- Left-hand pivot of a drone's camera, which the pilot tilts by hand from 25 to 50° upward.
- Datum: the tilt axis. Angles run from forward toward up, seen with forward to the right. Distances run outward from the aircraft's centre plane.
- Camera: side face at 10 mm, with two M2 threads 2.9 mm either side of the axis. At 43° tilt they lie on a line at 133°. Threads are 3.5 mm deep; screws are 8 mm long.
- Canopy wall: outer face at 13.7 mm, 1.2 mm thick, with a 10.3 mm bore. A notch beside the bore reaches 6.6 mm from the axis, from 105 to 154°.
- A foam washer, bore 9.6 mm, sits between wall and camera and presses the wall outward with about 13 N.
- A propeller disc passes 19 mm from the centre plane, at the height of the tilt axis.
- 2,000 a year.

The plate must turn with the camera, bear in the canopy and rub on its wall. A flat plate with a spigot does all three.

The spigot is 10 mm across and 3.7 mm long, so it seats on the camera, and tightening the screws does not pinch the wall. The foam alone sets the friction. Its washer stretches over the spigot and stays there during assembly. With a 1.6 mm plate, the 8 mm screws reach 2.7 mm into the camera.

A lug beside the spigot runs in the notch. It spans 24° of the notch's 49°, which leaves the 25° of travel. It is as thick as the wall and grows from the plate's face as well as from the spigot. The plate's outline is 13.4 mm high and widens upward from 12.9 to 13.9 mm, with rounded corners to grip. Fingers that grip it reach into the propeller's disc, so the pilot must unplug the battery before setting the tilt. The disc passes only 3.7 mm outside the plate, and the pilot has to be told there. Above and below the screw heads the plate has strips of 2.4 mm, too low for letters that a printer forms clearly. The canopy's designer is therefore asked for a label on each side, 12 mm long and 6 mm high, that reads "UNPLUG BATTERY" in two lines of 2 mm letters. Its middle lies 15 mm behind the tilt axis and 7 mm above it. The plate reaches 8.7 mm from the axis, so it leaves the label uncovered at every tilt. The pilot's instructions must carry the same warning.

It is printed solid in PETG with the outer face on the bed. The spigot then builds upward without support, and 0.1 mm layers bring it to length.

The part in CadQuery (millimetres):

```python
"""Camera plate left, drawn at 43° tilt.

X points forward and Y up from the tilt axis. Z runs inward from the outer face, which lies 15.3 mm from the aircraft's centre plane.
"""

import math
import cadquery as cq

M2_CLEAR = 2.2
WALL = 1.2
CANOPY_PLAN = [(-44, 17), (-12, 17), (0, 13.6), (12, 13.2), (23, 13.7), (64, 13.7)]  # x, half width
NOSE_Y = CANOPY_PLAN[-1][1]
TILT = 43
CAMERA_W = 20
CAMERA_HOLES = 5.8
CHEEK_SIDE, CHEEK_R, CHEEK_T, CHEEK_LEAN = 13.4, 2.6, 1.6, 4
SPIGOT_D = 10
LUG_R, LUG_SPAN, LUG_AT = 6.3, 24, 135  # ends the tilt


def sector(radius, start, end):
    """The corners of a slice of a disc, with two straight chords for its outer edge."""
    return [(0, 0), *((radius * math.cos(math.radians(a)), radius * math.sin(math.radians(a))) for a in (start, (start + end) / 2, end))]


half, lean = CHEEK_SIDE / 2, CHEEK_SIDE / 2 * math.tan(math.radians(CHEEK_LEAN))

cheek = (
    cq.Workplane("XY")
    .polyline([(-half - lean, half), (-half, -half), (half - lean, -half), (half, half)])
    .close()
    .extrude(CHEEK_T)
    .edges("|Z")
    .fillet(CHEEK_R)
    .faces("<Z")
    .edges()
    .chamfer(0.3)
)
spigot = (
    cq.Workplane("XY", origin=(0, 0, CHEEK_T))
    .circle(SPIGOT_D / 2)
    .extrude(NOSE_Y - CAMERA_W / 2)
    .faces(">Z")
    .edges()
    .chamfer(0.3)
)
lug = (
    cq.Workplane("XY", origin=(0, 0, CHEEK_T))
    .polyline(sector(LUG_R, LUG_AT - LUG_SPAN / 2, LUG_AT + LUG_SPAN / 2))
    .close()
    .extrude(WALL)
)
holes = (
    cq.Workplane("XY")
    .polarArray(CAMERA_HOLES / 2, TILT + 90, 360, 2)
    .circle(M2_CLEAR / 2)
    .extrude(10, both=True)
)

result = cheek.union(spigot).union(lug).cut(holes)
```
